- Clamps a corrugated cable conduit to the links of a moving robot arm.
- The conduit is plastic, 42.5 mm outside, and lies directly on the link.
- Datum: the middle of a flat pad on the link. Each pad is about 75 mm across the conduit and 25 mm along it.
- Two M5 threads, 8 mm deep or more, lie 30 mm to each side of the middle.
- The conduit must not slide or turn under the clamp while the arm moves, and must not be cut by it.
- The pull is that of the conduit's own loop, a few newtons.
- Dust, splashes and constant rubbing, so a coating would wear off.
- Three per robot at 300 robots: 900 a year.

A light pull and a coating that would rub through point to a bare stainless strip. It is 1.5 mm thick and 16 mm wide, laser-cut flat, its feet bent on a brake and its back rolled. Tumbling takes the sharp edges off, as they would cut the conduit.

The inside is 42 mm wide and 42 mm high, half a millimetre less than the conduit, so tightening the feet nips it. Straight sides rise 21 mm from the pad and run into a half-round back that follows the conduit.

The feet reach 37 mm from the middle, which keeps them on the pad. Their bends have a 1.5 mm inner radius and end 24 mm out. An M5 head, reaching in to 30 - 4.25 = 25.75 mm, therefore sits on flat metal. The holes are 5.5 mm, which leaves play for the spread of the bends. The feet's corners are rounded to 3 mm.

The model, in FreeCAD:

```python
"""Conduit saddle."""

import math
import FreeCAD as App
import Part
from FreeCAD import Vector

CLEAR = {3: 3.4, 4: 4.5, 5: 5.5, 6: 6.6, 8: 9, 10: 11, 12: 13.5}
SADDLE_SPAN = 60
SADDLE_BORE = 42
SADDLE_T = 1.5
SADDLE_W = 16


def point(x, z):
    return Vector(x, -SADDLE_W / 2, z)


def line(a, b):
    return Part.LineSegment(point(*a), point(*b)).toShape()


def arc(a, b, c):
    return Part.Arc(point(*a), point(*b), point(*c)).toShape()


SADDLE_END, SADDLE_BEND = 37, 1.5

r, t = SADDLE_BORE / 2, SADDLE_T

# both arcs of a bend share the centre (+-bend_x, bend_z)
bend_x, bend_z = r + t + SADDLE_BEND, t + SADDLE_BEND
outer = (SADDLE_BEND + t) * math.sqrt(0.5)
inner = SADDLE_BEND * math.sqrt(0.5)

profile = Part.Wire([
    # underside and bore
    line((-SADDLE_END, 0), (-bend_x, 0)),
    arc((-bend_x, 0), (-bend_x + outer, bend_z - outer), (-r, bend_z)),
    line((-r, bend_z), (-r, r)),
    arc((-r, r), (0, 2 * r), (r, r)),
    line((r, r), (r, bend_z)),
    arc((r, bend_z), (bend_x - outer, bend_z - outer), (bend_x, 0)),
    line((bend_x, 0), (SADDLE_END, 0)),
    line((SADDLE_END, 0), (SADDLE_END, t)),
    # top side
    line((SADDLE_END, t), (bend_x, t)),
    arc((bend_x, t), (bend_x - inner, bend_z - inner), (r + t, bend_z)),
    line((r + t, bend_z), (r + t, r)),
    arc((r + t, r), (0, 2 * r + t), (-r - t, r)),
    line((-r - t, r), (-r - t, bend_z)),
    arc((-r - t, bend_z), (-bend_x + inner, bend_z - inner), (-bend_x, t)),
    line((-bend_x, t), (-SADDLE_END, t)),
    line((-SADDLE_END, t), (-SADDLE_END, 0)),
])
part = Part.Face(profile).extrude(Vector(0, SADDLE_W, 0))

corners = [e for e in part.Edges
           if abs(e.CenterOfMass.x) > SADDLE_END - 0.1 and e.BoundBox.ZLength > t / 2]
part = part.makeFillet(3, corners)

holes = [Part.makeCylinder(CLEAR[5] / 2, t + 1, Vector(x, 0, -0.5))
         for x in (-SADDLE_SPAN / 2, SADDLE_SPAN / 2)]
part = part.cut(holes)

result = part
Part.show(result)
```
